We need the fixed part of a small outrunner motor for a drone. All heights are from its mounting face.

- Below: an arm, with four M3 screws on a 19 mm circle that reach 3.5 mm into the part.
- Inside: two 6 x 12 x 4 mm ball bearings, whose outer faces lie at 2.5 and 15.5 mm.
- Outside: a wound stator with a 14.04 mm bore, bonded on from 7.5 to 15.5 mm.
- Wire links under the coils come down to 5.2 mm. The turning bell's lower edge is at 6.5 mm.

The propeller pulls the shaft up with as much as 25 N. The shaft passes that to the inner ring of the lower bearing, from below. Peak torque is 0.3 N m. The rotor runs 0.25 mm from the stator, so bearings and stator must be truly coaxial. We build 8,000 motors a year.

The 0.25 mm air gap asks for bearing seats and stator seat on one axis, so the part is turned, and then its flange is milled and tapped.

The column is 14 mm across, and the bearing seats are bored 0.012 mm under 12 mm for a light press. That leaves a wall of only 1 mm, and the screws grip only 3.5 mm, so I choose 7075-T6 for its strength.

Between the seats a land of 10 mm bore remains, from 6.5 to 11.5 mm. Thrust pushes the lower bearing up against it, so the land carries the 25 N and not the press fit.

A 16 mm shoulder below the column stops the stator at 7.5 mm. The flange is 4 mm thick and stays 1.2 mm under the wire links. It is cut back to four lobes round the screws, which saves mass. The bores' mouths are chamfered 0.3 mm to lead the bearings in.

CAD program (CadQuery, mm):

```python
"""Motor base."""

import math
import cadquery as cq

MOTOR_PCD = 19  # 28xx motor mount: four M3 on a 19 mm circle
BASE_T, BASE_LOBE_R, SEAT_D, COLUMN_D, LAND_D = 4, 3.2, 16, 14, 10
BEARING_D = 12
BEARING_W = 4
STATOR_Z = 7.5
STATOR_H = 8
COLUMN_TOP = STATOR_Z + STATOR_H
BEARING_ZS = (2.5, COLUMN_TOP - BEARING_W)
BEARING_SEAT = BEARING_D - 0.012


def polar(radius, angle, about=(0, 0)):
    return about[0] + radius * math.cos(math.radians(angle)), about[1] + radius * math.sin(math.radians(angle))


MOTOR_HOLES = [polar(MOTOR_PCD / 2, 45 + 90 * k) for k in range(4)]


def outline(circles):
    """The outline of a belt that runs anticlockwise round circles (x, y, radius); a negative radius is a hollow."""
    normals = []
    for (x0, y0, r0), (x1, y1, r1) in zip(circles, circles[1:] + circles[:1]):
        normals.append(math.degrees(math.atan2(y1 - y0, x1 - x0) - math.acos((r0 - r1) / math.hypot(x1 - x0, y1 - y0))))
    x, y, r = circles[0]
    belt = cq.Workplane("XY").moveTo(*polar(r, normals[-1], (x, y)))
    for k, (x, y, r) in enumerate(circles):
        come, go = normals[k - 1], normals[k]
        turn = (go - come) % 360 if r > 0 else -((come - go) % 360)
        belt = belt.threePointArc(polar(r, come + turn / 2, (x, y)), polar(r, go, (x, y)))
        if k < len(circles) - 1:
            *centre, next_r = circles[k + 1]
            belt = belt.lineTo(*polar(next_r, go, centre))
    return belt.close()


def lobed(lobe_r, waist, turn=45):
    """Four lobes round the motor screws, with hollows between them."""
    return outline([c for k in range(4) for c in ((*polar(MOTOR_PCD / 2, turn + 90 * k), lobe_r), (*polar(waist + 6, turn + 45 + 90 * k), -6))])


def turned(*points):
    """A solid turned about Z from a half section (radius, z) in the XZ plane."""
    return cq.Workplane("XZ").polyline(points).close().revolve(360, (0, 0, 0), (0, 1, 0))


low, high, seat, land = BEARING_ZS[0] + BEARING_W, BEARING_ZS[1], BEARING_SEAT / 2, LAND_D / 2

bore = turned((0, 0), (seat + 0.3, 0), (seat, 0.3), (seat, low), (land, low), (land, high), (seat, high),
              (seat, COLUMN_TOP - 0.3), (seat + 0.3, COLUMN_TOP), (0, COLUMN_TOP))
screws = cq.Workplane("XY").pushPoints(MOTOR_HOLES).circle(1.5).extrude(BASE_T)  # M3

result = (
    lobed(BASE_LOBE_R, 8.4).extrude(BASE_T)
    .union(cq.Workplane("XY").circle(SEAT_D / 2).extrude(STATOR_Z))
    .union(cq.Workplane("XY").circle(COLUMN_D / 2).extrude(COLUMN_TOP))
    .faces(">Z").edges().chamfer(0.3)
    .cut(bore)
    .cut(screws)
)
```
